- An ornamental flange on a wall light's arm, trapped between the stem and the tilt joint; it passes on all the arm's loads.
- Datum: the stem's end face, 20 mm across, and the axis.
- Joint side: a spigot 19 mm across and 9 mm long enters the collar. Its shoulder, 21.6 mm across, must land on the collar 12 to 15 mm from the datum.
- A 10 mm tube passes through and clamps the stack with at least 780 N.
- A 2.5 mm pin at 7.3 mm radius stands 8 mm out of the stem. It must go through the collar and on into the spigot, and carries 710 N sideways.
- Bending load: 50 N, 149 mm beyond the datum.
- Up to 60 mm across. Polished brass look, indoors.
- Quantity: 1,000 a year.

The collar is a short, wide ring that must be square on both faces, because any error tilts the arm. It is sand-cast in brass CC754S, turned on both sides, drilled for the pin, polished and lacquered. The 24 mm boss toward the stem gives the chuck a true grip for the second side.

The flange is 52 mm across and steps down to an end face 13.5 mm from the stem. The bore for the spigot is 19.5 mm wide and 9.5 mm deep. The extra 0.5 mm of depth makes the shoulder land first, on a ring about 1 mm wide. At 780 N that ring sees some 12 MPa from the clamp alone. The 50 N load acts 135.5 mm beyond it and adds 6.8 N·m, which lifts the shoulder off the ring on one side and presses the other edge to about 45 MPa. That is still below the sand-cast brass's yield of some 80 MPa. The face toward the stem fares worse: there the load makes 7.5 N·m, and the 780 N bears on a sliver at the rim, about 1 mm deep, at some 120 MPa. So the tube must be tightened to 2.5 kN. Both faces then stay shut under the load, and the ring's most loaded edge sees some 57 MPa.

Below the bore a 4 mm floor remains, with a 10.5 mm hole for the tube and a 2.6 mm hole for the pin. The pin crosses the floor and still reaches 3.5 mm into the spigot.

The part in FreeCAD (millimetres):

```python
"""Disc collar."""

import math

import FreeCAD as App
import Part
from FreeCAD import Vector

TUBE_HOLE = 10.5
PIN_HOLE = 2.6
TOP_PIN_R = 7.3
DISC_T, DISC_R, DISC_BOSS_R = 13.5, 26, 12
DISC = [(0, 0), (DISC_BOSS_R, 0, 0.5), (DISC_BOSS_R, 3.5, 1), (DISC_R, 3.5, 1.3), (DISC_R, 6.8, 1.8), (21.5, 9.2, 10), (18, 10),
        (18, 12.4, 1.2), (13, 12.4), (11.5, DISC_T), (0, DISC_T)]
SPIGOT_D, SPIGOT_L, SPIGOT_PLAY = 19, 9, 0.5  # the tilt joint's spigot; the bore is wider and deeper by the play


def profile(corners):
    """A face through the corners, rounded where they give a radius."""
    points = [Vector(c[0], 0, c[1]) for c in corners]
    edges = []
    last = points[0]
    for i in range(1, len(corners)):
        point = points[i]
        if len(corners[i]) > 2:
            radius = corners[i][2]
            back = (points[i - 1] - point).normalize()
            ahead = (points[(i + 1) % len(points)] - point).normalize()
            half = back.getAngle(ahead) / 2
            length = radius / math.tan(half)
            start, end = point + back * length, point + ahead * length
            middle = point + (back + ahead).normalize() * (radius / math.sin(half) - radius)
            edges.append(Part.LineSegment(last, start).toShape())
            edges.append(Part.Arc(start, middle, end).toShape())
            last = end
        else:
            edges.append(Part.LineSegment(last, point).toShape())
            last = point
    edges.append(Part.LineSegment(last, points[0]).toShape())
    return Part.Face(Part.Wire(edges))


def turned(corners):
    return profile(corners).revolve(Vector(0, 0, 0), Vector(0, 0, 1), 360)


bore_depth = SPIGOT_L + SPIGOT_PLAY
disc = turned(DISC)
disc = disc.cut(Part.makeCylinder(TUBE_HOLE / 2, DISC_T + 2, Vector(0, 0, -1)))
disc = disc.cut(Part.makeCylinder((SPIGOT_D + SPIGOT_PLAY) / 2, bore_depth + 1, Vector(0, 0, DISC_T - bore_depth)))
disc = disc.cut(Part.makeCylinder(PIN_HOLE / 2, DISC_T + 2, Vector(0, TOP_PIN_R, -1)))

result = disc
Part.show(result)
```
